Carry ten magnets on a gearmotor's shaft, so that they turn a second set through a sealed wall. Distances are along the shaft from the gearmotor's face. The shaft is 8 mm across and ends at 20 mm; its 2 x 2 x 12 mm key lies from 6.5 to 18.5 mm and stands 0.8 mm proud. A ball bearing of 15 x 28 x 7 mm sits from 9 to 16 mm, in a housing 60 mm across that ends at 18 mm. The magnets are 18 mm across and 10 mm long, on a circle of 31 mm radius with alternating poles, and their outer faces lie at 32 mm. Keep within 42 mm of the axis, as the hull's end wall stands at 42.4 mm. The far magnets pull outward with 220 N, which the bearing must take and not the gearbox. Torque reaches 6 N m at 45 rpm. Dry, inside a hull. 4,000 a year.

The disc has to be steel, because it also closes the magnetic circuit behind the magnets. Free-cutting steel suits a part that is nearly all turning.

The plate is 82 mm across and 5 mm thick. Ten pockets, 18.1 mm wide and 2 mm deep, place the magnets for gluing and leave 3 mm of steel behind them. The plate's back runs 1 mm clear of the housing.

The hub is 15 mm across for the bearing. A 19 mm shoulder meets only the bearing's inner ring, and a circlip groove on the other side holds the ring, so the 220 N passes into the bearing in place of the gearbox.

At 6 N m the key presses with 1,500 N on 0.8 x 12 mm, or 156 MPa, below the steel's yield. Bore, bearing seat and rim are turned in one chucking, to run true. Pockets and keyway follow.

CAD program (FreeCAD, mm):

```python
"""Drive disc."""

import math

import FreeCAD as App
import Part
from FreeCAD import Vector

LEAD_IN = 0.5  # chamfer of turned ends and seats
MAGNETS = 10
MAGNET_R = 31
MAGNET_POCKET_D = 18.1
MAGNET_SEAT = 2
SHAFT_D = 8
KEY_B = 2
KEYWAY_DEPTH = 1
BEARING_BORE = 15
BEARING_W = 7
BEARING_RING = 19.2
BEARING_AT = 9
DISC_D, DISC_HUB_AT, DISC_AT, DISC_T = 82, 5.5, 19, 5  # _AT: from the gearmotor's face
CLIP_GROOVE = 14.3
CLIP_SLOT = 1.1
DISC_L, CLIP_AT = DISC_AT + DISC_T - DISC_HUB_AT, BEARING_AT - DISC_HUB_AT


def turned(*points):
    """A round body from its half section, given as (radius, height)."""
    corners = [Vector(r, 0, z) for r, z in points]
    section = Part.Face(Part.makePolygon(corners + corners[:1]))
    return section.revolve(Vector(0, 0, 0), Vector(0, 0, 1), 360)


def ring(bore, outside, z0, z1):
    return turned((bore / 2, z0), (outside / 2, z0), (outside / 2, z1), (bore / 2, z1))


def drive_disc_profile():
    """Outside of the drive disc from the end of its hub, without the clip's groove."""
    hub, shoulder, rim = BEARING_BORE / 2 + 0.005, BEARING_RING / 2 - 0.1, DISC_D / 2
    seat, back = BEARING_AT + BEARING_W - DISC_HUB_AT, DISC_AT - DISC_HUB_AT
    return [(hub - LEAD_IN, 0), (hub, LEAD_IN), (hub, seat), (shoulder, seat), (shoulder, back), (rim, back), (rim, DISC_L - LEAD_IN), (rim - LEAD_IN, DISC_L)]


bore = SHAFT_D / 2
disc = turned((bore + LEAD_IN, 0), *drive_disc_profile(), (bore, DISC_L), (bore, LEAD_IN))
disc = disc.cut(ring(CLIP_GROOVE, DISC_D, CLIP_AT - CLIP_SLOT, CLIP_AT))
disc = disc.cut(Part.makeBox(bore + KEYWAY_DEPTH, KEY_B, DISC_L, Vector(0, -KEY_B / 2, 0)))  # DIN 6885
for i in range(MAGNETS):
    angle = 2 * math.pi * i / MAGNETS
    seat = Vector(MAGNET_R * math.cos(angle), MAGNET_R * math.sin(angle), DISC_L - MAGNET_SEAT)
    disc = disc.cut(Part.makeCylinder(MAGNET_POCKET_D / 2, MAGNET_SEAT, seat))

result = disc
Part.show(result)
```
